Twelve of these in each robot, 1,800 a year, press the lower run of a toothed belt onto the glass. They only roll; the belt's tension goes elsewhere.

Each turns on a fixed stainless sleeve, 11.85 mm in diameter, between two walls 75 mm apart that may be drawn in to 74.7. Its axis lies 17 mm above the belt's tooth tips. The belt is 70 mm wide, and its middle is 39 mm from the inner wall. There it has a guide rib 13 mm wide that stands 5.5 mm above the tooth tips and must keep the belt in line without being rolled on.

The belt runs at 30 m/min. A wheel normally carries some 40 N, and 110 N when it alone climbs a clamp. Water and dust get everywhere, and nobody will grease it.

With 110 N at most, a plain bore is enough. On a 12 mm bore 74 mm long that is 0.12 MPa, and at 281 rpm the surface slides at only 0.18 m/s. Acetal runs on wet stainless without grease and hardly swells, so the wheel needs no bearings or seals.

The wheel is 34 mm across to suit the axis height. Two 25 mm treads carry the tooth tips. Between them is a groove 14 wide and 6 deep, which gives the rib 0.5 mm at each side and 0.5 mm under its tip.

Narrow 20 mm bosses, 6.5 and 3.5 long, set the groove over the belt's middle and rub on the walls in place of the full faces. At 74 mm overall the wheel keeps 0.7 mm of end play when the walls are drawn in.

It is turned from rod and reamed. Even at 1,800 a year I don't mould it: 11 mm of solid wall would sink and go out of round.

CAD program (CadQuery, mm):

```python
"""Road wheel."""

import cadquery as cq

EDGE = 0.5  # lead-in on turned pieces
BELT_TOOTH = (5.3, 3.5, 2.5)
GROOVE = (14, 8.5)
PULLEY_W = 64
RIM_W = (PULLEY_W - GROOVE[0]) / 2
WHEEL_D = 34
WHEEL = [(20, 6.5), (WHEEL_D, RIM_W), (WHEEL_D - 2 * (GROOVE[1] - BELT_TOOTH[2]), GROOVE[0]), (WHEEL_D, RIM_W), (20, 3.5)]
WHEEL_BORE = 12


def make_road_wheel():
    d, long = WHEEL[0]
    wheel = cq.Workplane("XY").circle(d / 2).extrude(long)
    for d, long in WHEEL[1:]:
        wheel = wheel.faces(">Z").workplane().circle(d / 2).extrude(long)
    wheel = wheel.faces(">Z").workplane().hole(WHEEL_BORE)

    # a lead-in at each end and on each shoulder; grooves stay sharp
    wheel = wheel.faces("<Z or >Z").edges().chamfer(EDGE)
    return wheel.edges(cq.selectors.RadiusNthSelector(-1)).edges("<Z or >Z").chamfer(EDGE)


result = make_road_wheel()
```
